- Eight M4 screws of class 12.9 hold a cast aluminium wrist to its reducer. They stand on a 46 mm circle in 4.5 mm holes, with heads 7 mm across, and each pulls with 7 kN.
- The casting under the heads yields at about 200 MPa. The part must keep the pressure on it well below that.
- The seat is the machined bottom of a bore 56 mm across and 83 mm deep. Everything goes in through that bore.
- Gears turn 13 mm above the seat; the screw heads are 4 mm high.
- It lies in fluid grease. 120 a year.

Under a bare head only 22.6 mm² bears, between 7 and 4.5 mm, so 7 kN gives 310 MPa. The casting would creep and the screws would loosen.

A thin ring of C45 under all eight heads is simpler to place at the bottom of a deep bore than eight washers. At 1.9 mm thick it spreads each force to a patch nearly 11 mm long and 9 wide, about 68 mm², and the pressure drops to about 100 MPa. With the heads it is 6 mm high, which leaves 7 mm to the gears.

The outside is 55 mm, so the ring drops through the 56 mm bore and nearly centres itself. The inside is 37 mm, which leaves 1 mm of ring past the heads on either side. It is laser-cut from sheet, holes included, and stays bare, since it lies in grease.

CAD program (build123d, mm):

```python
"""J5 ring. It lies on the casting at z = 0; the seat from which the screws' grip counts is the reducer's face, 9 mm lower."""

import math
from typing import NamedTuple
from build123d import *

CUT = Mode.SUBTRACT
PITCH = {3: 0.5, 4: 0.7, 5: 0.8, 6: 1, 8: 1.25, 10: 1.5, 16: 2}
CLEARANCE = {3: 3.4, 4: 4.5, 5: 5.5, 6: 6.6, 8: 9, 10: 11, 16: 17.5}
COUNTERBORE = {3: 6.5, 4: 8, 5: 10, 6: 11, 8: 15, 10: 18, 16: 27}


class Screws(NamedTuple):
    """A set of socket screws. Their thread starts at z = 0 of a seat, their heads bear at z = grip."""

    size: int
    length: int
    grip: float
    points: tuple

    @property
    def thread(self):
        return math.ceil(2 * (self.length - self.grip) + 3 * PITCH[self.size]) / 2

    @property
    def drilled(self):
        return math.ceil(self.thread + 1.5 * PITCH[self.size])


def ring(pcd, count, start=0.0):
    return tuple((pcd / 2 * math.cos(a), pcd / 2 * math.sin(a)) for a in (math.radians(start + 360 * k / count) for k in range(count)))


PILOT_DEPTH = 2
J5_WEB, J5_RING, J5_RING_T = 9, (37, 55), 1.9  # a steel ring under the screws' heads
J5_OUTPUT_SCREWS = Screws(4, 16, J5_WEB + J5_RING_T, ring(46, 8))


def outline(points):
    """A closed wire through (x, y), or (x, y, r) for a round corner."""
    corners = []
    for before, here, after in zip(points[-1:] + points[:-1], points, points[1:] + points[:1]):
        p = Vector(here[:2])
        if len(here) == 2 or not here[2]:
            corners.append((p, None, p))
            continue
        u, v = (Vector(before[:2]) - p).normalized(), (Vector(after[:2]) - p).normalized()
        half = math.radians(u.get_angle(v)) / 2
        leg = here[2] / math.tan(half)
        corners.append((p + u * leg, p + (u + v).normalized() * here[2] * (1 / math.sin(half) - 1), p + v * leg))
    edges = []
    for (a, middle, b), (following, _, _) in zip(corners, corners[1:] + corners[:1]):
        edges += [Edge.make_three_point_arc(a, middle, b)] if middle else []
        edges += [Edge.make_line(b, following)] if (following - b).length > 1e-6 else []
    return Wire(edges)


def turned(profile, on=Plane.XY):
    """A solid of revolution about z from (radius, z), or (radius, z, corner radius)."""
    return Solid.revolve(Face(outline(list(profile))).moved(Plane.XZ.location), 360, Axis.Z).moved(on.location)


def bore(d, z0, z1, on=Plane.XY, points=((0, 0),), lead=0.0):
    """Round holes from z0 up to their mouth at z1."""
    mouth = [(d / 2, z1 - lead), (d / 2 + lead, z1)] if lead else [(d / 2, z1)]
    add([turned([(0, z0), (d / 2, z0), *mouth, (0, z1)], Plane(on.location * Pos(*p))) for p in points], mode=CUT)


def clear(screws, on=Plane.XY, sunk=0.0):
    """Clearance holes above a seat, with counterbores so high above the heads' face."""
    bore(CLEARANCE[screws.size], -PILOT_DEPTH, screws.grip, on, screws.points)
    if sunk:
        bore(COUNTERBORE[screws.size], screws.grip, screws.grip + sunk, on, screws.points)


d = J5_RING[1]
t = J5_RING_T
screws = J5_OUTPUT_SCREWS
hole = J5_RING[0]

with BuildPart() as disc:
    with BuildSketch():
        Circle(d / 2)
    extrude(amount=t)
    clear(screws)
    if hole:
        bore(hole, 0, t)

result = disc.part
```
